The grin of a toy robot is a blue mouth with four orange teeth. This is one tooth.

- The mouth is a PETG patch, 17.5 mm wide and 5.5 mm high, drawn with a 3D pen. It stands 1 mm off the face. Its beads run upright at a pitch of 1.75 mm, with grooves 0.5 mm deep.
- From the middle of the mouth, the teeth are centred at −4.4, −0.6, 3.2 and 7.0 mm across, and 0.2 mm up.
- The face's raised border begins 3.9 mm below the middle.
- Blue must show between the teeth.
- Small fingers pick at them.
- All four are alike: 20,000 a year, drawn by hand with the same pen.

Four alike, drawn by hand, call for the simplest shape: one short upright dab of PETG, welded to the mouth.

The teeth stand 3.8 mm apart. At 2.3 mm wide they leave 1.5 mm of blue between them. That width is also more than the 1.75 mm pitch of the mouth's beads, so each tooth rests on at least one crown wherever it falls.

It is 6 mm long, a little more than the mouth's height. It passes the upper edge by about 0.4 mm, so it looks like a tooth growing from the gum, and it stays 1.1 mm clear of the border below.

It is 1.5 mm high, with its upper edges rounded to 0.95 mm and its ends round, so a fingernail finds no corner on top. Underneath, a flat back alone would give it a hold: the upper end would jut out about 0.4 mm over the face with 1 mm of air below it, and the back would bridge grooves up to 0.5 mm deep. So before the tooth goes on, the pen fills the room under its whole outline, 2.3 by 6 mm, level with the crowns of the mouth's beads: up to 0.5 mm deep in the grooves and 1 mm beyond the mouth's edge. The tooth is then welded to this bed over its whole back. The model below has the part of the bed that is alike under all four: a lip 0.4 mm thick that carries the upper end and reaches 1 mm down to the face. The mouth's grooves fall differently under each tooth, so the pen fills the rest in place and the model leaves it out.

CAD program (FreeCAD, mm):

```python
"""Orange tooth, with the lip of its bed. The origin is the middle of its own back, not of the mouth; Y runs up the face and Z out of it."""

import FreeCAD as App
import Part
from FreeCAD import Vector

BEAD_GAP = 0.1
PANEL_T = 1.5
PATCH_T = 1.0  # the mouth's thickness
TOOTH_W, TOOTH_L = 2.3, 6
LIP_START = 2.6  # above the tooth's middle, just clear of the beads at the mouth's upper edge


def top_edges(shape):
    top = shape.BoundBox.ZMax
    return [e for e in shape.Edges if abs(e.CenterOfMass.z - top) < 0.01]


def oval(size, height, z=0):
    """A block on the middle of the XY plane, with its upright edges rounded almost to half its width."""
    block = Part.makeBox(size[0], size[1], height, Vector(-size[0] / 2, -size[1] / 2, z))
    upright = [e for e in block.Edges if e.BoundBox.ZLength > height / 2]
    return block.makeFillet(min(size) / 2 - BEAD_GAP, upright)


height = PANEL_T
radius = TOOTH_W / 2 - 2 * BEAD_GAP

bead = oval((TOOTH_W, TOOTH_L), PATCH_T + height, -PATCH_T)
bead = bead.makeFillet(radius, top_edges(bead))

# The bed beyond the mouth's upper edge. The pen fills the rest of it in place, to suit the mouth's grooves
below_lip = Part.makeBox(2 * TOOTH_W, TOOTH_L + LIP_START, 2 * PATCH_T, Vector(-TOOTH_W, -TOOTH_L, -2 * PATCH_T))

result = bead.cut(below_lip)
Part.show(result)
```
